Two of these cut weeds under a field robot, each swinging freely on a shoulder bolt beneath a disc that turns at 4,500 rpm. The bolts' shoulders are 10 mm across and 2.3 mm long, and stand 40 mm from the disc's axis on opposite sides. Together the blades must clear a circle of at least 140 mm, inside a guard wall at 88.5 mm from the axis. When a stone knocks them back they may turn right round, and must never strike each other. They work in wet plants and grit and are replaced as they wear; first fitting takes 40 a year.

The pivots are 80 mm apart, so each blade's farthest corner must swing on less than 40 mm. A length of 36 mm and a width of 28 mm put that corner at 38.6 mm, and two folded blades pass with 2.7 mm. Flung out, the corners cut a 155 mm circle, 11 mm inside the guard.

I cut the blades from 2 mm 420 sheet, which leaves 0.3 mm of play on the shoulder, and harden them to hold an edge in grit. Each weighs about 15 g. At 56 mm from the axis that pulls with 0.015 x 471² x 0.056 = 190 N. The round root is 22 mm across with a 10.3 mm hole, so 23 mm² carries it at 8 MPa.

Both long edges are ground to 35°, so the blade cuts whichever way the disc turns. The root is narrower than the cutting part, as it only has to surround the bolt.

CAD program (FreeCAD, mm):

```python
"""Blade. About its pivot. Both edges are bevelled, so that it cuts either way round."""

import math
import FreeCAD as App
import Part
from FreeCAD import Vector

BLADE_L = 36
BLADE_W = 28
BLADE_ROOT_D = 22
BLADE_T = 2
BLADE_HOLE = 10.3
BLADE_BEVEL = 35
ground = True

run = BLADE_T / math.tan(math.radians(BLADE_BEVEL))
half = [(0, -BLADE_ROOT_D / 2), (8, -BLADE_ROOT_D / 2), (14, -BLADE_W / 2), (BLADE_L, -BLADE_W / 2)]
points = [Vector(x, y, 0) for x, y in half] + [Vector(x, -y, 0) for x, y in half[::-1]]
root = Part.Arc(points[-1], Vector(-BLADE_ROOT_D / 2, 0, 0), points[0]).toShape()
outline = Part.Wire(Part.makePolygon(points).Edges + [root])
blade = Part.Face(outline).extrude(Vector(0, 0, BLADE_T))
blade = blade.cut(Part.makeCylinder(BLADE_HOLE / 2, BLADE_T))
if ground:
    for s in (-1, 1):
        corners = [
            Vector(0, s * BLADE_W / 2, 0),
            Vector(0, s * BLADE_W / 2, BLADE_T),
            Vector(0, s * (BLADE_W / 2 - run), BLADE_T),
        ]
        bevel = Part.Face(Part.makePolygon(corners + corners[:1]))
        blade = blade.cut(bevel.extrude(Vector(BLADE_L, 0, 0)))

result = blade
Part.show(result)
```
